One pinion serves two places in a scrubber's steering: on the hand wheel's shaft and on the steering motor. Heights are from its lower face.

- The hand wheel's pinion meshes with a 26-tooth gear at 44 mm centres, with teeth from 0 to 20 mm. The motor's meshes with a 60-tooth gear at 78 mm centres, with teeth from 2 to 18 mm. Both gears are module 2 with a 20° pressure angle.
- Both shafts are 16 mm across from 0.5 to 33.8 mm, then step up to 20 mm. The end is tapped M6.
- A 5 × 5 × 25 mm key sits centred at 15 mm and stands 2 mm out of the shaft.
- A bearing flange begins at 34.5 mm.
- Peak torque is 30 N m by hand and 24 N m from the motor, in both directions.
- It hangs from its shaft and must neither drop nor rattle.
- Light grease, dry housing. 600 a year.

The centres settle the teeth: 78 mm at module 2 makes 78 teeth in the pair, less 60 leaves 18, and 44 mm with 26 teeth gives the same. At 20° that many teeth need no undercut.

The hand's 30 N m puts 1,670 N on teeth 20 mm wide. The motor's 24 N m puts 1,330 N on the 16 mm that overlap. Both come to about 135 MPa at the root, which plain C45 bears. The flanks ask for more: where they touch, the pressure peaks at about 940 MPa by hand and 820 MPa from the motor, and unhardened C45 endures only some 500 to 600 MPa before it pits. So the teeth must be induction-hardened to at least 50 HRC, and those of both mating gears too, as they bear the same pressure. The blank is turned, hobbed, broached for the key, then hardened at the teeth.

Above the teeth a 30 mm hub runs up to 33.8 mm. It meets the shaft's shoulder, so a screw in the shaft's end can draw the pinion tight, and 0.7 mm stays free under the bearing flange. An M5 set-screw hole at 27 mm, opposite the key, takes up the rattle.

The part in CadQuery (millimetres):

```python
"""Pinion."""

import math
import cadquery as cq


def polar(r, degrees):
    return r * math.cos(math.radians(degrees)), r * math.sin(math.radians(degrees))


LEAD_IN = 0.5
MODULE = 2
PINION_TEETH = 18
BACKLASH = 0.15
PINION, PINION_BORE, SET_SCREW_Z = [(MODULE * (PINION_TEETH + 2), 0, 20), (30, 20, 33.8)], (16, 0, 33.8), 27
KEY = (5, 5, 3)  # DIN 6885 for a 16 mm shaft: width, height, depth in the shaft


def tooth_gap(teeth, z0, z1):
    """A gap of an involute gear, on +X."""
    pitch = MODULE * teeth / 2
    base, root, tip = polar(pitch, 20)[0], pitch - 1.25 * MODULE, pitch + 1.1 * MODULE

    def involute(r):
        return math.sqrt((r / base) ** 2 - 1) - math.acos(base / r)

    def flank(r, side=1):
        angle = (math.pi * MODULE / 2 + BACKLASH) / (2 * pitch) + involute(max(r, base)) - involute(pitch)
        return polar(r, side * math.degrees(angle))

    return (
        cq.Workplane("XY", origin=(0, 0, z0))
        .moveTo(*flank(tip, -1))
        .threePointArc(flank(pitch, -1), flank(base, -1))
        .lineTo(*flank(root, -1))
        .lineTo(*flank(root))
        .lineTo(*flank(base))
        .threePointArc(flank(pitch), flank(tip))
        .lineTo(tip + MODULE, 0)
        .close()
        .extrude(z1 - z0)
    )


(tip_d, z0, z1), (hub_d, _, top) = PINION
tip_r, hub_r, bore_r = tip_d / 2, hub_d / 2, PINION_BORE[0] / 2

# Turned blank, with a lead-in on every free edge
result = (
    cq.Workplane("XZ")
    .polyline([
        (tip_r - LEAD_IN, z0),
        (tip_r, z0 + LEAD_IN),
        (tip_r, z1 - LEAD_IN),
        (tip_r - LEAD_IN, z1),
        (hub_r, z1),
        (hub_r, top - LEAD_IN),
        (hub_r - LEAD_IN, top),
        (bore_r + LEAD_IN, top),
        (bore_r, top - LEAD_IN),
        (bore_r, z0 + LEAD_IN),
        (bore_r + LEAD_IN, z0),
    ])
    .close()
    .revolve(360, (0, 0, 0), (0, 1, 0))
)

# Teeth
gap = tooth_gap(PINION_TEETH, z0, z1)
for i in range(PINION_TEETH):
    result = result.cut(gap.rotate((0, 0, 0), (0, 0, 1), i * 360 / PINION_TEETH))

# Keyway
key_width, key_height, key_depth = KEY
keyway_reach = bore_r + key_height - key_depth + 0.3
result = result.cut(
    cq.Workplane("XY").box(keyway_reach, key_width, top, centered=(False, True, False))
)

# Set screw hole
result = result.cut(
    cq.Workplane("YZ", origin=(0, 0, SET_SCREW_Z)).circle(5 / 2).extrude(-hub_d)
)
```
